For shows, a robot arm carries a foam hand that grips a mock claw hammer, which must look real from a few metres and be harmless if it touches someone. The hand has a straight slot, 16.1 by 30.1 mm and 95 mm long, running from 53 mm on one side of the tool's axis, the datum, to 42 mm on the other; the hammer is slid in from that second side and glued. Quick stops load its head with about 5 N, it should weigh under 100 g, and 1,500 are required each year.

Soft, light and lifelike points to self-skinning foam: one shot gives a closed black skin over a soft core, with no covering to sew or paint. The charge is 66 g. The mould parts along the hammer's middle plane, and a slide forms the notch of the claw.

The handle is 16 by 30 mm and the same all along, so that its free end can pass through the hand. Its narrow faces slope by 0.3 mm from the parting line, which lets it leave the mould and still fill the slot. It runs from 128 mm on one side of the axis to the head on the other; the hammer is about 287 mm long.

The head is 32 mm wide, with a 35 mm round striking face and a curved, split claw, the features people recognise. A 5 N load at the head, about 90 mm outside the hand, bends the handle to 450 / 1280 = 0.35 MPa, which suits a skinned foam.

CAD program (FreeCAD, mm):

```python
"""Mock hammer. Self-skinning foam, parted at y = 0."""

import math
import FreeCAD as App
import Part
from FreeCAD import Vector

PX = Vector(1, 0, 0)
PY = Vector(0, 1, 0)
NY = Vector(0, -1, 0)
PZ = Vector(0, 0, 1)
HANDLE_D = 30
HANDLE_T = 16
HEAD_BOSS = (133, 9, 16, 2)
HANDLE_X, HEAD_W, CLAW_NOTCH = (-128, 122), 32, [(-6, -72), (6, -72), (1.5, -40), (-1.5, -40)]
HAMMER_HEAD = [(104, -17), (122, -17, 6), (124, -40, 30), (107, -63, 2), (115, -68, 2), (153, -42, 50), (160, 8, 30), (146, 30, 8), (146, 42), (122, 42), (122, 17, 10), (104, 17)]
HAMMER_FACE = (134, 35, (38, 55))  # x, diameter, heights
HANDLE = [(HANDLE_T / 2, HANDLE_D / 2 - 0.3, 2), (0, HANDLE_D / 2), (-HANDLE_T / 2, HANDLE_D / 2 - 0.3, 2), (-HANDLE_T / 2, 0.3 - HANDLE_D / 2, 2), (0, -HANDLE_D / 2), (HANDLE_T / 2, 0.3 - HANDLE_D / 2, 2)]


def outline(corners, origin, u, v):
    """A wire through corners (u, v) or (u, v, radius), on the plane of u and v at origin."""
    points, arcs = [origin + u * c[0] + v * c[1] for c in corners], []
    for k, p in enumerate(points):
        r = corners[k][2] if len(corners[k]) > 2 else 0
        if not r:
            arcs.append((p, p, p))
            continue
        a = (points[k - 1] - p).normalize()
        b = (points[(k + 1) % len(points)] - p).normalize()
        half = a.getAngle(b) / 2
        reach = r / math.tan(half)
        arcs.append((p + a * reach, p + (a + b).normalize() * (r / math.sin(half) - r), p + b * reach))
    return closed(arcs)


def closed(arcs):
    edges = []
    for (start, middle, end), following in zip(arcs, arcs[1:] + arcs[:1]):
        if (end - start).Length > 1e-6:
            edges.append(Part.Arc(start, middle, end).toShape())
        if (following[0] - end).Length > 1e-6:
            edges.append(Part.LineSegment(end, following[0]).toShape())
    return Part.Wire(edges)


def inset(corners, distance):
    """The corners of a counterclockwise outline, moved inwards by distance."""
    points, moved = [Vector(c[0], c[1], 0) for c in corners], []
    for k, p in enumerate(points):
        a = (p - points[k - 1]).normalize()
        b = (points[(k + 1) % len(points)] - p).normalize()
        bend = a.cross(b).z
        q = p + (b - a) * (distance / bend)
        # outer corners get tighter, inner corners wider
        radius = [r - math.copysign(distance, bend) for r in corners[k][2:]]
        moved.append((q.x, q.y, *radius))
    return moved


(face_x, face_d, (neck_z, top_z)), (boss_x, boss_z, boss_d, boss_h) = HAMMER_FACE, HEAD_BOSS

# Half of the head, with 2 degrees of draft from the parting plane
draft = HEAD_W / 2 * math.tan(math.radians(2))
parting = outline(HAMMER_HEAD, Vector(0, 0, 0), PX, PZ)
side = outline(inset(HAMMER_HEAD, draft), Vector(0, -HEAD_W / 2, 0), PX, PZ)
half_head = Part.makeLoft([parting, side], True, True)
boss = Part.makeCone(boss_d / 2, boss_d / 2 - 1, boss_h, Vector(boss_x, -HEAD_W / 2, boss_z), NY)
half_head = half_head.fuse(boss).removeSplitter()
hammer = half_head.fuse(half_head.mirror(Vector(0, 0, 0), PY)).removeSplitter()

notch = Part.Face(outline(CLAW_NOTCH, Vector(100, 0, 0), PY, PZ)).extrude(Vector(70, 0, 0))
hammer = hammer.cut(notch)

handle = Part.Face(outline(HANDLE, Vector(HANDLE_X[0], 0, 0), PY, PZ)).extrude(Vector(HANDLE_X[1] - HANDLE_X[0], 0, 0))
hammer = hammer.fuse(handle).removeSplitter()

# Striking face, with a 1.5 chamfer measured along both sides of its rim
face_r, rim_z = face_d / 2, top_z - 1.5
share = 1.5 / math.hypot(face_r, top_z - rim_z)
profile = [
    (0, neck_z - 6),
    (face_r, neck_z + 4),
    (face_r, rim_z - 1.5),
    (face_r * (1 - share), rim_z + (top_z - rim_z) * share),
    (0, top_z),
]
axis = Vector(face_x, 0, 0)
striker = Part.Face(outline(profile, axis, PX, PZ)).revolve(axis, Vector(0, 0, -1), 360)
hammer = hammer.fuse(striker).removeSplitter()

result = hammer
Part.show(result)
```
